On a milling gantry, a small air cylinder stands upright on an aluminium block, and the rubber chip curtain beside it has an opening 154 wide that ends 140 above the block's top; this part shields the cylinder's hoses and sensor cables there and carries a sensor splitter box. The block is 146 long and 40 high on its free right side; half-way up, that side has two M6 threads for this part, 40 and 87 from the rear end, and the block's own two M8 screws, 15 and 65 from the rear end, in counterbores 15 wide with their heads 3 below the face; the cylinder is 48 square and 69 tall, with its axis 30 in from that side and 26 from the block's front end, and its hoses leave to the rear. The splitter box has a 50 by 36 base, is 20 high and has two M4 threads 30 apart; flying chips are the only real load, and 25 are made a year.

A single bent sheet does both jobs: an upright wall keeps the chips off, and a flange at its top is the shelf for the splitter box. Steel DC01, 2 thick, is stiff enough for chips and a light box; it is laser cut, bent once and powder coated.

The wall lies flat on the block's side, 6 from the cylinder, and is held by two M6 screws 47 apart. It rises 115 above the block's top. With the 20 high box on it that makes 135, which stays under the opening's upper edge.

It is 120 long and runs from the cylinder's axis to the block's rear end, because the hoses and cables are on that side. The flange turns 55 inward over the cylinder, 44 above it, which leaves room for fingers and plugs. Two 4.5 holes take the box from below.

The part in CadQuery (millimetres):

```python
"""Tow guard, drawn where it stands on the machine: z is up, the block's free right side is x = 205, its front end y = 394, its rear end y = 540 and its top z = 780."""

import cadquery as cq

CLEARANCE = {3: 3.2, 4: 4.5, 5: 5.5, 6: 6.6, 8: 9, 10: 11, 12: 13.5, 20: 22}
SHEET = 2


def mid(span):
    return (span[0] + span[1]) / 2


TOW_Y = 420
BRIDGE_X = (-62, 138)
TOW_BLOCK = ((BRIDGE_X[1], 205), (394, 540), (740, 780))
TOW_GUARD_TOP = 895
TOW_GUARD_SCREWS = [(y, mid(TOW_BLOCK[2])) for y in (453, 500)]  # (y, z), M6
SENSOR_BOX_SCREWS = [(190, y) for y in (490, 520)]  # (x, y), M4

face = TOW_BLOCK[0][1] + SHEET
bottom = TOW_BLOCK[2][0] - 5
rear = TOW_BLOCK[1][1]

# Bent sheet, inside radius 2
guard = (
    cq.Workplane("XZ", origin=(0, rear, 0))
    .polyline(
        [
            (face, bottom),
            (face, TOW_GUARD_TOP),
            (face - 55, TOW_GUARD_TOP),
            (face - 55, TOW_GUARD_TOP - SHEET),
            (face - SHEET, TOW_GUARD_TOP - SHEET),
            (face - SHEET, bottom),
        ]
    )
    .close()
    .extrude(rear - TOW_Y)
)
guard = guard.edges("|Y and >X and >Z").fillet(2 + SHEET)
guard = guard.edges(
    cq.selectors.NearestToPointSelector((face - SHEET, mid((TOW_Y, rear)), TOW_GUARD_TOP - SHEET))
).fillet(2)

# Clearance holes
guard = (
    guard.copyWorkplane(cq.Workplane("YZ", origin=(face, 0, 0)))
    .pushPoints(TOW_GUARD_SCREWS)
    .hole(CLEARANCE[6], SHEET)
)
guard = (
    guard.copyWorkplane(cq.Workplane("XY", origin=(0, 0, TOW_GUARD_TOP)))
    .pushPoints(SENSOR_BOX_SCREWS)
    .hole(CLEARANCE[4], SHEET)
)

result = guard
```
